- One of four removable legs of a TV console, screwed on by the buyer without tools.
- Datum: floor, on the leg's axis. The case underside is 245 mm up.
- At the top: a flat steel plate, 80 mm across, with an M10 thread on the axis. The matching hanger bolt has 58 mm of wood thread for the leg.
- At the foot: a brass cap from 2 to 76 mm up, 32.3 mm across at its rim. Its socket tapers from 25.9 mm at the rim to 20 mm at 5 mm above the floor. It is glued on.
- Case edge: 65 mm from the axis; the leg should stay inside it.
- Loads: up to 1,200 N down, when a child hangs on one end of the open drawer of the loaded console; 200 N sideways at the floor.
- A classic turned look in dark wood.
- 1,200 a year.

A round leg with a classic profile is lathe work: acacia, grain upright, stained dark and lacquered.

The top is a flat seat 50 mm across, square to the axis, which bears on the steel plate. Under it a 96 mm ball gives the leg its form and stays 17 mm inside the case edge. The ball also surrounds the lower end of the bolt's 58 mm wood thread with thick wood. The bolt's hole is 7 mm across and 62 mm deep.

Below the ball the leg tapers from 38 mm to the cap's rim, where a shoulder takes the weight. The spigot beneath it is 0.4 mm smaller than the socket all round, for gap-filling glue, and ends 1 mm above the socket's floor so that the shoulder seats first.

The spigot's root, 25 mm across, is the weakest section: 200 N × 76 mm gives about 10 N/mm², low for a hardwood.

The model, in CadQuery:

```python
"""Leg."""

import cadquery as cq
from math import sqrt

LEG = 245
BALL_D, BALL_Z = 96, 188
TAPER_D, FOOT_D = 38, 26
SEAT_D = 50  # neck under the case
TAPER_Z = BALL_Z - sqrt(BALL_D**2 - TAPER_D**2) / 2
NECK_Z = BALL_Z + sqrt(BALL_D**2 - SEAT_D**2) / 2
PAD_T = 2
TIP_Z = 76
TIP_WALL = 3.2
TIP_SOLE = 3
TIP_PLAY = 0.4
SPIGOT_Z = PAD_T + TIP_SOLE + 1
BOLT_PILOT = 7
BOLT_DEPTH = 62


def taper_r(z):
    return (FOOT_D + (TAPER_D - FOOT_D) * z / TAPER_Z) / 2


spigot = TIP_WALL + TIP_PLAY
leg = (
    cq.Workplane("XZ")
    .moveTo(SEAT_D / 2, NECK_Z)
    .lineTo(SEAT_D / 2, LEG)
    .lineTo(0, LEG)
    .lineTo(0, SPIGOT_Z)
    .lineTo(taper_r(SPIGOT_Z) - spigot, SPIGOT_Z)
    .lineTo(taper_r(TIP_Z) - spigot, TIP_Z)
    .lineTo(taper_r(TIP_Z), TIP_Z)
    .lineTo(TAPER_D / 2, TAPER_Z)
    .threePointArc((BALL_D / 2, BALL_Z), (SEAT_D / 2, NECK_Z))
    .close()
    .revolve(360, (0, 0, 0), (0, 1, 0))
    .faces(">Z")
    .workplane(origin=(0, 0, LEG))
    .hole(BOLT_PILOT, BOLT_DEPTH)
)

result = leg
```
